One carrier must hold everything inside a crawler's camera head.

Datum: swivel axis at mid-width; x along it, y back, z up.

- Head: 46 mm round room, flats at x ±19, floor at y 30, open in front. M2 threads in the floor at (x, z) = (9, 17) and (−9, −17). Up to 0.5 mm of packing goes under the carrier.
- Camera: 26 x 26 mm, y −18 to 4, M2 threads above and below at y −7.
- Light board: 45 mm disc at y −33.5, screws at z ±15.5.
- Motor: 12 (z) x 10 (y) x 32 mm, face at x 13.5, shaft at y 15, M1.6 threads at z ±4.5; 0.3 N m in a knock.
- Gear: 13.2 mm hub at x 14 to 15.5, kept central until its shaft goes in.
- Slip-ring rotor: 4.5 mm with 3.5 mm flats at x −13.5 to −15.5, to turn with the head.

Dry; 120 yearly.

Five things sit at odd angles in a 46 mm room, so one printed part replaces several brackets. Nylon powder printing in PA12 needs no tool and no supports.

A foot plate lies on the floor with two M2 screws. Two rails, 10 mm wide, run forward above and below the camera, hold it from both sides and end at the light board. They stand 26.4 mm apart: 26 mm would leave the camera no play, and a print is only true to about 0.3 mm. Shims must fill the play, 0.1 to 0.7 mm in all, before the camera's screws are tightened, or these bend the rails in and carry the light board's screw holes off z ±15.5. Behind the camera a block has a pocket for the motor with 0.3 mm of play. The motor's face bears on a 1.5 mm wall; 0.3 N m on screws 9 mm apart is 33 N each.

Two ears flank the camera, 0.2 mm clear of it. One has a 13.7 mm hole that keeps the gear central; the other grips the rotor by its flats. The frame is drawn for 0.3 mm of packing, so 0.1 or 0.5 mm shifts it 0.2 mm along y. A slot 3.8 mm across the flats, with these facing front and back, would leave the rotor only 0.15 mm each side that way and miss by 0.05 mm. So its flats face up and down, and it is 5.2 mm long in y: that gives the rotor 0.35 mm each side, of which the shift leaves 0.15 mm. The outside is trimmed to 45.5 mm, so the loaded frame slides in from the front.

The model, in FreeCAD:

```python
"""Head frame."""

import FreeCAD as App
import Part
from FreeCAD import Vector

EAST = Vector(1, 0, 0)
BACK = Vector(0, 1, 0)
UP = Vector(0, 0, 1)
BOTH = (1, -1)
CLEAR = {1.6: 1.9, 2: 2.4, 2.5: 2.9, 3: 3.4, 4: 4.5, 5: 5.5, 6: 6.6, 8: 9}
COUNTERBORE = {2: 4.3, 3: 6.5, 4: 8, 5: 10}


def bore(at, way, d, depth, mouth=0):
    """A hole that starts at a point and runs one way. mouth: diameter of a 90 degree countersink."""
    hole = Part.makeCylinder(d / 2, depth, at, way)
    if mouth > d:
        hole = hole.fuse(Part.makeCone(mouth / 2, d / 2, (mouth - d) / 2, at, way))
    return hole


def clearance(at, way, d, depth):
    return bore(at, way, CLEAR[d], depth)


def counterbored(at, way, d, deep, depth):
    head = bore(at, way, COUNTERBORE[d], deep)
    return [head, clearance(at + way * deep, way, d, depth - deep)]


def oblong(half, start, end, z1, z2):
    """A block, symmetric across x, between two places along y and two heights."""
    return Part.makeBox(2 * half, end - start, abs(z2 - z1), Vector(-half, start, min(z1, z2)))


END_FLOAT = 0.2  # gap between the ear and the gear's teeth
SLIP_ROTOR = (4.5, 6)
SLIP_ROTOR_FLAT = 1.75
CAMERA_MODULE = 0.5
CAMERA_TEETH = 44
CAMERA_PINION_TEETH = 16
CAMERA_HUB = (13.2, 1.5)
CAMERA_GEAR_STEP = CAMERA_MODULE * (CAMERA_TEETH + CAMERA_PINION_TEETH) / 2
MICRO_W = 12
MICRO_H = 10
MICRO_L = 32
MICRO_SCREWS = 9
MICRO_WALL = 1.5
SWIVEL_GEAR_X = 14
HEAD_BORE = 46
HEAD_FLOOR = 30
LED_BOARD_Y = -33.5
LED_SCREW_Z = 15.5
BLOCK_CAMERA, BLOCK_CAMERA_Y, SWIVEL_MOTOR_X = 26, (-18, 4), 13.5
CAMERA_ROOM = BLOCK_CAMERA + 0.4  # between the rails; shims fill the play
HEAD_FRAME_SCREWS, HEAD_FRAME_Y = [(s * 9, s * 17) for s in BOTH], (8, 23)
SHIM_T = 0.3  # picked from 0.1 to 0.5, to set the swivel gears' backlash
SHIM_SHIFT = 0.2  # so far the frame moves along y, each way, with the shim that is picked
SWIVEL_MOTOR = Vector(SWIVEL_MOTOR_X, CAMERA_GEAR_STEP, 0)
BOARD_SCREW_PILOT = 1.7


def micro_motor_mount(face):
    """The pocket and the holes for a micro gear motor whose face is centred on the point and looks along x."""
    width, height, length = MICRO_W + 0.6, MICRO_H + 0.6, MICRO_L + 5
    pocket = Part.makeBox(length, height, width, face - Vector(length, height / 2, width / 2))
    outside = face + EAST * MICRO_WALL
    return [pocket, bore(outside, -EAST, 4.2, MICRO_WALL),
            *[bore(outside + UP * (s * MICRO_SCREWS / 2), -EAST, CLEAR[1.6], MICRO_WALL, mouth=3) for s in BOTH]]


def rotor_slot(x, length):
    """The hole that takes a slip ring's rotor by its flats, which face up and down; it is longer along y, for the frame's shift."""
    d = SLIP_ROTOR[0] + 0.3 + 2 * SHIM_SHIFT
    flat = SLIP_ROTOR_FLAT + 0.15
    slot = Part.makeCylinder(d / 2, length, Vector(x, 0, 0), EAST)
    return slot.common(Part.makeBox(length, 2 * d, 2 * flat, Vector(x, -d, -flat)))


FRAME_EAR_R, FRAME_EAR_X = 9, (BLOCK_CAMERA / 2 + 0.2, SWIVEL_GEAR_X + CAMERA_HUB[1] - END_FLOAT)
FRAME_EAR_T = FRAME_EAR_X[1] - FRAME_EAR_X[0]


def ear(x):
    disc = Part.makeCylinder(FRAME_EAR_R, FRAME_EAR_T, Vector(x, 0, 0), EAST)
    return disc.fuse(Part.makeBox(FRAME_EAR_T, HEAD_FRAME_Y[0] + 1, 2 * FRAME_EAR_R, Vector(x, 0, -FRAME_EAR_R)))


foot = HEAD_FLOOR - SHIM_T
frame = oblong(SWIVEL_MOTOR_X + MICRO_WALL, *HEAD_FRAME_Y, -CAMERA_ROOM / 2, CAMERA_ROOM / 2)  # as high as the gap, so that it joins the rails
frame = frame.multiFuse([
    oblong(BLOCK_CAMERA / 2, HEAD_FRAME_Y[1], foot, -HEAD_BORE / 2, HEAD_BORE / 2),
    *[oblong(5, LED_BOARD_Y, foot, s * CAMERA_ROOM / 2, s * HEAD_BORE / 2) for s in BOTH],
]).removeSplitter()
frame = frame.common(Part.makeCylinder((HEAD_BORE - 0.5) / 2, HEAD_FLOOR - LED_BOARD_Y, Vector(0, LED_BOARD_Y, 0), BACK))

right, left = FRAME_EAR_X[0], -FRAME_EAR_X[1]
frame = frame.multiFuse([
    ear(right).cut(Part.makeCylinder((CAMERA_HUB[0] + 0.5) / 2, FRAME_EAR_T, Vector(right, 0, 0), EAST)),
    ear(left).cut(rotor_slot(left, FRAME_EAR_T)),
]).removeSplitter()

holes = micro_motor_mount(SWIVEL_MOTOR)
holes += [clearance(Vector(x, HEAD_FRAME_Y[1], z), BACK, 2, HEAD_FLOOR - HEAD_FRAME_Y[1]) for x, z in HEAD_FRAME_SCREWS]
for s in BOTH:
    holes.append(bore(Vector(0, LED_BOARD_Y, s * LED_SCREW_Z), BACK, BOARD_SCREW_PILOT, 7))
    holes += counterbored(Vector(0, sum(BLOCK_CAMERA_Y) / 2, s * HEAD_BORE / 2), UP * -s, 2, 5, (HEAD_BORE - BLOCK_CAMERA) / 2)
for hole in holes:
    frame = frame.cut(hole)

result = frame.removeSplitter()
Part.show(result)
```
